The forearm of a robot has a plastic cover on each side. Between cover and casting goes a seal against dust and drips.

Seen from the side, measured from the wrist axis:

- The cover's outline is 92 mm high, with a round nose of 46 mm radius about the axis and a square back end 224 mm behind it.
- Five screws hold it, each through a moulded foot 5.5 mm across: one 42.5 mm in front of the axis, the others 42 mm above and below it, at 79 and 220 mm behind.
- The feet stand on the casting and keep the cover 1 mm off it.
- The casting has a round recess, up to 77.5 mm across, about the axis. Behind it the face is solid, but for an opening that lies between 100 and 213 mm behind the axis and leaves a rim at least 6 mm wide above and below.
- Screw holes must not let water in.
- Covers come off at service, and the seal must be reusable.
- 800 a year.

The feet fix the gap at 1 mm, so the seal's squeeze depends only on its own thickness. Closed-cell foam of 1.5 mm is pressed by a third: enough to follow a milled face, and gentle enough for a thin plastic cover and for use again.

The strip follows the cover's outline and is 6.5 mm wide. At each screw it passes inside the foot, and a notch open to the outside lets the foot through. Water that creeps down a screw is then still outside the seal. To keep the strip whole there, it bulges inward by 4 mm round the notch.

The tight place is the nose. The foot's edge lies 39.75 mm from the axis and the recess begins at 38.75, so only 1 mm of metal is left for the foam to press on.

A steel-rule die cuts the whole shape in one stroke. The shape is symmetrical, so one die serves both sides.

The model, in FreeCAD:

```python
"""Cover gasket."""

import math
import FreeCAD as App
import Part
from FreeCAD import Vector

FOREARM = 394
J5_FLANGE = 77
NOSE_X = -78
NECK_L = 90
FORK_L = FOREARM + NOSE_X - NECK_L
FORK_H, CROTCH = 92, 95
COVER_L = FORK_L - 2
GASKET_T, GASKET_W = 1.5, 6.5  # closed-cell foam, squeezed by a third
COVER_FOOT = 5.5  # each screw clamps a foot that sets the gasket's gap
J5_RECESS, NOSE_LAND = J5_FLANGE + 0.5, 1  # the gasket seals on a land between the reducer's recess and the foot at the nose
COVER_AT = [(-(J5_RECESS + COVER_FOOT) / 2 - NOSE_LAND, 0)] + [(x, s * 42) for x in (79, COVER_L - 4) for s in (-1, 1)]


def fork_outline(height, length):
    """A face with a half round about the origin and a square end at x = length."""
    r = height / 2
    nose = Part.Arc(Vector(0, r, 0), Vector(-r, 0, 0), Vector(0, -r, 0)).toShape()
    sides = Part.makePolygon([Vector(0, -r, 0), Vector(length, -r, 0), Vector(length, r, 0), Vector(0, r, 0)])
    return Part.Face(Part.Wire([nose] + sides.Edges))


# each screw's place with the way its scallop opens
scallops = [(x, y, 180 if x < 0 else math.copysign(90 if x < CROTCH else 45, y)) for x, y in COVER_AT]

up = Vector(0, 0, GASKET_T)
lands = []
slots = []
for x, y, way in scallops:
    place = App.Placement(Vector(x, y, 0), App.Rotation(Vector(0, 0, 1), way))
    land = Part.makeCylinder(COVER_FOOT / 2 + 4, GASKET_T)
    land.Placement = place
    lands.append(land)
    slot = fork_outline(COVER_FOOT, 2 * COVER_FOOT).extrude(up)
    slot.Placement = place
    slots.append(slot)

opening = fork_outline(FORK_H - 2 * GASKET_W, COVER_L - GASKET_W).extrude(up).cut(lands)
gasket = fork_outline(FORK_H, COVER_L).extrude(up).cut(opening).cut(slots)

result = gasket.removeSplitter()
Part.show(result)
```
